The left flank of a robot's housing has an opening that needs a sunken panel, so that a service hatch and its screws don't stand out.

Measure y along the robot, z from the floor and depth from the inner face of the 3 mm ABS skin. The opening's corners are (−115, 402), (201, 402), (201, 611), (−69, 611) and (−115, 529), radius 5.

The hatch, 196 × 166, is centred at y 15, z 495, over a 170 × 140 way in. Its M4 screws sit at y −70, 15 and 100, z 418.5 and 571.5. They go into nuts on a 2 mm aluminium frame, as large as the hatch, which is bonded behind the way in. With gasket and screw heads it stands 6.2 high. A loudspeaker box, 56 × 80 × 24 and open in front over 48 × 74, is fixed behind at y 150, z 543, and must be heard. Equipment starts 45 behind the skin, and its top is at z 447. Rain runs down the flank. 150 a year.

A shallow tray in 2.5 mm ABS suits vacuum forming: one cheap tool, and the same plastic as the skin it is bonded to. A flange 7 mm wide lies against the skin's inner face and takes the adhesive. Forming can't give a sharp corner between flange and walls, so that corner has a 3 mm radius on the skin's side and 0.5 behind. About 4.2 mm of the flange then lies flat, some 4,300 mm² in all, which is plenty for half a kilo of panel, hatch and speaker. The adhesive is a gap-filling one, and also fills the groove that the radius leaves behind the skin's edge, or rain would stand in it.

The tray is 21 deep inside, which leaves the hatch's screw heads nearly 18 mm below the flank. Its back reaches 23.5, well short of the equipment. The speaker's box behind it reaches 47.5, but hangs 56 above the equipment's top. The walls lean 5° to leave the tool, and the floor meets them with a 3 mm radius. The floor stays flat under the whole hatch.

After forming, the hatch's 170 × 140 opening is routed, with six 4.5 holes round it. In front of the speaker I drill 24 holes of 2.5 mm, all within the open front of its box. The lowest ends at z 510.75, though, and the open front at z 506, so rain that gets in would stand nearly 5 mm deep before the speaker. A 6 mm drain hole at y 133, z 509 reaches down to the same z 506 and lets it out; a smaller one would hold the water.

CAD program (build123d, mm):

```python
"""Left recess panel: x runs along the robot, as the brief's y does, y upwards from 480 above the floor, and z inwards from the skin's inner face."""

import math
from build123d import *

CLEAR = {3: 3.4, 4: 4.5, 5: 5.5, 6: 6.6}  # ISO 273 medium
DOWN = (Align.CENTER, Align.CENTER, Align.MAX)


def ring(d, count, start=0):
    return [(d / 2 * math.cos(a), d / 2 * math.sin(a)) for a in (math.radians(start + 360 * k / count) for k in range(count))]


def above(points, z):
    return [Pos(x, y, z) for x, y in points]


SHELL_WAIST = 480
SHELL_WALL = 3
RECESS = [(y, z - SHELL_WAIST) for y, z in [(-115, 402), (201, 402), (201, 611), (-69, 611), (-115, 529)]]
RECESS_DEPTH, RECESS_R, RECESS_WALL, RECESS_FLANGE, RECESS_DRAFT = 24, 5, 2.5, 7, 5
RECESS_BEND = 3  # radius between flange and walls, on the skin's side; adhesive fills the groove that it leaves
GRILLE_Y, GRILLE_Z, GRILLE_D = 150, 533 - SHELL_WAIST, 2.5
GRILLE = [(GRILLE_Y + y, GRILLE_Z + z) for y, z in [(0, 0), *ring(22, 6, 30), *ring(42, 12), *[(y, 44) for y in (-18, 0, 18)], *[(y, 36) for y in (-9, 9)]]]
DRAIN_D, DRAIN_AT = 6, (133, 509 - SHELL_WAIST)  # at the foot of the open front of the speaker's box
HATCH, HATCH_AT, HATCH_RIM = (170, 140, 8), (15, 15), 13  # in the left recess, to reach computer, router and switch
HATCH_HOLES = [(x, s * (HATCH[1] + HATCH_RIM) / 2) for s in (-1, 1) for x in (-HATCH[0] / 2, 0, HATCH[0] / 2)]


def hole(d, depth):
    Cylinder(d / 2, depth, align=DOWN, mode=Mode.SUBTRACT)


def inset(points, by):
    """A counter-clockwise polygon with each side moved inwards."""
    corners, moved = [Vector(*p[:2]) for p in points], []
    for before, here, after in zip([corners[-1], *corners], corners, [*corners[1:], corners[0]]):
        a, b = (Vector(-v.Y, v.X).normalized() for v in (here - before, after - here))
        moved.append(tuple(here + (a + b) * (by / (1 + a.dot(b))))[:2])
    return moved


def rounded(points, radii, plane=Plane.XY):
    """A polygon with one radius for all corners, or one for each."""
    with BuildSketch(plane) as outline:
        add(Face(Wire.make_polygon([p[:2] for p in points])))
        for point, radius in zip(points, radii if isinstance(radii, list) else [radii] * len(points)):
            if radius:
                fillet(outline.vertices().sort_by_distance((*point[:2], 0))[0], radius)
    return outline.sketch


def pad(size, z0, z1, mode=Mode.ADD):
    with BuildSketch(Plane.XY.offset(z0)) as outline:
        RectangleRounded(*size)
    add(extrude(outline.sketch, z1 - z0, mode=Mode.PRIVATE), mode=mode)


RECESS_FLOOR = RECESS_DEPTH - SHELL_WALL


def recess_form(side, wall=0.0):
    """The hollow of a flank's recess, z pointing into the robot from the shell's inner face; with a wall, the tray round it."""
    outline = [(-side * y, z) for y, z in RECESS][::-side]
    depth, lean = RECESS_FLOOR + wall, math.tan(math.radians(RECESS_DRAFT))
    with BuildPart() as form:
        loft([rounded(inset(outline, z * lean - wall), RECESS_R + 2 + wall - z * lean, Plane.XY.offset(z)) for z in (0, depth)], ruled=True)
        fillet(form.faces().sort_by(Axis.Z)[-1].edges(), 3 + wall)
    return form.part


side = -1

outside, hollow = recess_form(side, RECESS_WALL), recess_form(side)
with BuildPart() as panel:
    extrude(rounded(inset([(-side * y, z) for y, z in RECESS][::-side], -RECESS_FLANGE), RECESS_R + RECESS_FLANGE + 2), RECESS_WALL, dir=(0, 0, 1))
    add(outside)
    add(hollow, mode=Mode.SUBTRACT)
    for k, radius in enumerate((RECESS_BEND, RECESS_BEND - RECESS_WALL)):  # the flange's front, then its back
        fillet(panel.faces().filter_by(Axis.Z).sort_by(Axis.Z)[k].inner_wires()[0].edges(), radius)
    with Locations(*[(-side * y, z, RECESS_FLOOR + RECESS_WALL) for y, z in GRILLE]):
        hole(GRILLE_D, RECESS_WALL)
    with Locations((-side * DRAIN_AT[0], DRAIN_AT[1], RECESS_FLOOR + RECESS_WALL)):
        hole(DRAIN_D, RECESS_WALL)
    if side < 0:  # the hatch's opening
        with Locations((*HATCH_AT, RECESS_FLOOR)):
            pad(HATCH, 0, RECESS_WALL, Mode.SUBTRACT)
            with Locations(*above(HATCH_HOLES, RECESS_WALL)):
                hole(CLEAR[4], RECESS_WALL)

result = panel.part
```
